- The hollow shaft on one side of a foam monitor's tilting pipe; the pipe turns on it and takes its water through it.
- Datum: the monitor's centre plane, distances outward along the tilt axis.
- Tilting pipe: a stainless tee, 114.3 × 3 mm, whose end is at 105 mm.
- Two bearings, 100 × 125 × 13 mm, side by side from 140 to 166 mm. A retainer with a 118 mm bore lies from 132 to 140 mm.
- Fixed housing: bore 100.2 mm from 171 to 219 mm, then a shoulder with an 81 mm waterway.
- Seal: O-ring 95 × 3 mm.
- Load: at 16 bar the water pushes the housing outward with 12.6 kN; the jet adds 1.7 kN across.
- Motion: -5 to 90 degrees, slowly.
- Both shafts must be in line within the bearings' play. 60 a year.

I turn it from hollow bar in stainless 304, the same as the tee it is welded to. A pilot of 108 mm reaches 6 mm into the tee and centres it. Welding still pulls the pair out of line, so the seats are ground together afterwards, and a small relief at the shoulder lets the wheel run out.

The bearings sit on 100.02 mm, a light press, between a shoulder at 140 mm and a circlip at 166 mm. The water pushes them outward, onto the circlip. Its groove is 1.76 mm deep, so 12.6 kN bear on its edge with about 23 MPa.

The O-ring's groove is centred at 202 mm, well inside the housing's bore, and squeezes the ring by about a sixth. The shaft ends at 218 mm, 1 mm short of the housing's shoulder.

The bore narrows in a cone from the tee to 81 mm, to match the waterway. That leaves 7 mm of wall under the seal, the thinnest place beyond the pilot.

The model, in CadQuery:

```python
"""Tilt journal."""

import cadquery as cq

SEAT_GRIP = 0.02
DN50 = 60.3
DN80 = 88.9
DN100 = 114.3
TEE_C = {DN50: 64, DN80: 86, DN100: 105}
SEAL_GAP = 2.4  # room for an O-ring of 3 mm cord
JOURNAL_PILOT = (108, 6)
TILT_SEAL_Y = 202
RELIEF_W = 2.5
RELIEF_DEPTH = 0.8
UPPER_FLANGE_Y = 225
SWIVEL_Y = 140
SWIVEL_BEARING = (100, 125, 13)
TILT_CLIP_Y = SWIVEL_Y + 2 * SWIVEL_BEARING[2]  # two ball rows and a circlip take the water's thrust


def relief(r, z, side):
    """The points of a grinding relief, from a shoulder to the seat below it in a bore (side 1), or above it on a shaft (-1)."""
    return [(r + side * RELIEF_DEPTH, z), (r + side * RELIEF_DEPTH, z - side * RELIEF_W), (r, z - side * RELIEF_W)]


start, r, clip, (pilot, reach) = TEE_C[DN100], (SWIVEL_BEARING[0] + SEAT_GRIP) / 2, TILT_CLIP_Y, JOURNAL_PILOT
top = UPPER_FLANGE_Y - 7

# z from the monitor's centre plane
journal = (
    cq.Workplane("XZ")
    .polyline([
        (pilot / 2 - 2.5, start - reach),
        (pilot / 2 - 0.5, start - reach),
        (pilot / 2, start - reach + 0.5),
        (pilot / 2, start),
        (DN100 / 2, start),
        (DN100 / 2, 128),
        (53.5, 132),
        (53.5, SWIVEL_Y),
        *relief(r, SWIVEL_Y, -1),
        (r, clip),
        (48.25, clip),
        (48.25, clip + 3.15),
        (r, clip + 3.15),
        (r, TILT_SEAL_Y - 2),
        (r - SEAL_GAP, TILT_SEAL_Y - 2),
        (r - SEAL_GAP, TILT_SEAL_Y + 2),
        (r, TILT_SEAL_Y + 2),
        (r, top - 2),
        (r - 2, top),
        (40.5, top),
        (40.5, 135),
    ])
    .close()
    .revolve(360, (0, 0, 0), (0, 1, 0))
)

result = journal
```
